A mower's caster swivels on an upright 8 mm stainless rod in two bushes. This is the lower one. Datum: the rod's axis, z from the ground, mm.

- The tub's floor has its underside at z 112, with an opening of 21.4 and bosses for 4.2 screws at (±19, 0).
- The rod turns without end and slides 8 down when the nose is lifted. A 2.5 × 14 cross pin in it must then land on the bush, at z 115.5.
- The rod's bend begins at z 108.5, so stay above that.
- The wheel's axle is at z 45 and the upper bush centres on z 138. A kerb can push the wheel with 60 N.
- Grit, mud and water; no greasing.
- 30,000 a year.

The kerb's push is levered up by the long stem. Taken about the upper bush, 60 × 93 / 26 gives about 215 N here. The room from z 109 to 115.5 leaves 6.5 mm of bore, so the pressure is 215 / (8 × 6.5) = 4 MPa. Acetal takes that and runs dry on stainless.

The bore is 8.15 mm at the top and opens slightly downward with the mould's draft, which also lets grit fall out.

A spigot of 21.2 mm centres the bush in the tub's opening, so the screws need not. Below it lies a 3 mm flange with two ears, 51 mm long in all. The neck, 14 mm across, ends at z 115.5 and catches the pin.

Neck and spigot together would be a thick ring that shrinks unevenly and spoils the bore. A groove 1.8 mm wide parts them.

The model, in CadQuery:

```python
"""Lower bush."""

import math
import cadquery as cq

WALL = 3.0
PIN_DRAFT = 0.6
CLEAR = 4.6
FLOOR = 112
ROD = 8
BUSH_TOP = 115.5
BUSH_SCREWS = [(19, 0), (-19, 0)]


def post(tip, root, d):
    """A boss of diameter d at its tip, which widens toward its root."""
    wide = d / 2 + (tip - root) * math.tan(math.radians(PIN_DRAFT))
    return turned([(0, root), (wide, root), (d / 2, tip), (0, tip)])


def turned(profile):
    """A profile (r, z), turned about an upright axis."""
    return cq.Workplane("XZ").polyline(profile).close().revolve(360, (0, 0), (0, 1))


base = cq.Workplane("XY", origin=(0, 0, FLOOR - WALL))

bush = (
    base.rect(51, 13)
    .extrude(WALL)
    .edges("|Z")
    .fillet(13 / 2 - 0.3)
    .union(base.circle(26 / 2).extrude(WALL))
    .union(cq.Workplane("XY", origin=(0, 0, FLOOR)).circle(21.2 / 2).extrude(2))
    .union(post(BUSH_TOP, FLOOR, 14))
    .cut(post(BUSH_TOP, FLOOR - WALL, ROD + 0.15))
    .cut(base.pushPoints(BUSH_SCREWS).circle(CLEAR / 2).extrude(WALL))
    .cut(turned([(7.1, FLOOR), (8.9, FLOOR), (9, FLOOR + 2), (7.05, FLOOR + 2)]))
)

result = bush
```
